Air must pass from a standing ring into a chuck body while the body is stopped, through a seal that lets go before the body spins.
- Groove in the ring: 11 mm wide, floor 147 mm across, mouth 136 mm across. Air enters through its floor at one place.
- Body: a smooth 135 mm track. An air groove 5 mm wide lies under the middle of the seal.
- Pressurised at 0.4 to 0.9 MPa, the seal must close on the track and feed the groove. Vented, it must stand 0.5 mm clear by itself.
- The body then turns at 2,300 rpm, 16 m/s at the track.
- Oiled air, coolant mist.
- 1,000 a year, replaceable by hand.

Oil and coolant point to nitrile rubber. The ring is compression moulded, then pierced.

Its section is a channel open toward the groove's floor. Two 1 mm lips, 11.5 mm apart at their tips, press on the walls of the 11 mm groove and keep air behind the seal. Air pushes the 2.3 mm base inward by 0.5 mm, a shrinkage of only 0.7% round the ring. Twelve 2 mm holes feed the body's groove. That groove is 5 mm wide and the base 10.6 mm, so even at equal pressure air still presses the base's edges onto the track.

To let go reliably, the seal is moulded 0.7 mm a side too large. Squeezed into its groove, it springs outward against the floor. The floor, 5.5 mm outside the inner face, then sets the 0.5 mm gap. Whether the spring beats lip friction with aged rubber remains to be tested.

The model, in CadQuery:

```python
"""Profile seal."""

import cadquery as cq

BODY_D = 135
TRACK_D = BODY_D  # this seal's track
EDGE_BREAK = 0.3
SEAL_W, SEAL_H, SEAL_GAP, SEAL_PRELOAD, SEAL_PLAY = 11, 5.5, 0.5, 0.7, 0.2
SEAL_BASE, SEAL_LIP, SEAL_SPREAD, SEAL_HOLES, SEAL_HOLE_D = 2.3, 1, 0.25, 12, 2

r = TRACK_D / 2 + SEAL_GAP + SEAL_PRELOAD  # as moulded

base, tip = SEAL_W / 2 - SEAL_PLAY, SEAL_W / 2 + SEAL_SPREAD
half = [
    (r, base - EDGE_BREAK),
    (r + EDGE_BREAK, base),
    (r + SEAL_BASE, base),
    (r + SEAL_H, tip),
    (r + SEAL_H, tip - SEAL_LIP),
    (r + SEAL_BASE, base - SEAL_LIP),
]

seal = (
    cq.Workplane("XZ")
    .polyline(half + [(x, -z) for x, z in half[::-1]])
    .close()
    .revolve(360, (0, 0, 0), (0, 1, 0))
)

hole = cq.Workplane("YZ", origin=(r - 1, 0, 0)).circle(SEAL_HOLE_D / 2).extrude(SEAL_BASE + 2)
for k in range(SEAL_HOLES):
    seal = seal.cut(hole.rotate((0, 0, 0), (0, 0, 1), k * 360 / SEAL_HOLES))

result = seal
```
